Two thumb screws hold the cursor of a fence stop, and each needs a ring between its metal knob and the anodised ledge that it tightens on.

1. The knob is 15 mm across. A spigot below it, 10 mm across and 5 mm long, carries the ring and centres it; the spigot must never touch the ledge.
2. The ledge has a slot 6.6 mm wide under the ring, and the ring slides along it when the cursor is zeroed.
3. Finger-tightening presses with about 420 N while the knob turns.
4. The black finish on the ledge must not be scratched, even with wood dust about.

Two go in each stop, so 3,000 a year.

The ring has to slide and turn on anodising without marking it, which suggests a plastic with low friction. Acetal does that, and turns cleanly from rod: drill, part off, face the second side parallel. At 3,000 a year I see no case for a mould.

It is 15 mm across, like the knob, and 5.5 mm high, so it stands 0.5 mm beyond the spigot and the metal stays off the ledge. The 10.2 mm bore is loose enough to turn on the spigot.

Edges are chamfered 0.3 mm. After chamfers and the slot, about 46 mm² bears on the ledge; 420 N makes 9 MPa there, which acetal carries.

The part in CadQuery (millimetres):

```python
"""Collar."""

import cadquery as cq

KNOB_D = 15
COLLAR_BORE = 10.2
COLLAR_H, COLLAR_EDGE = 5.5, 0.3

result = (
    cq.Workplane("XY")
    .circle(KNOB_D / 2)
    .circle(COLLAR_BORE / 2)
    .extrude(COLLAR_H)
    .faces("<Z or >Z")
    .edges()
    .chamfer(COLLAR_EDGE)
)
```
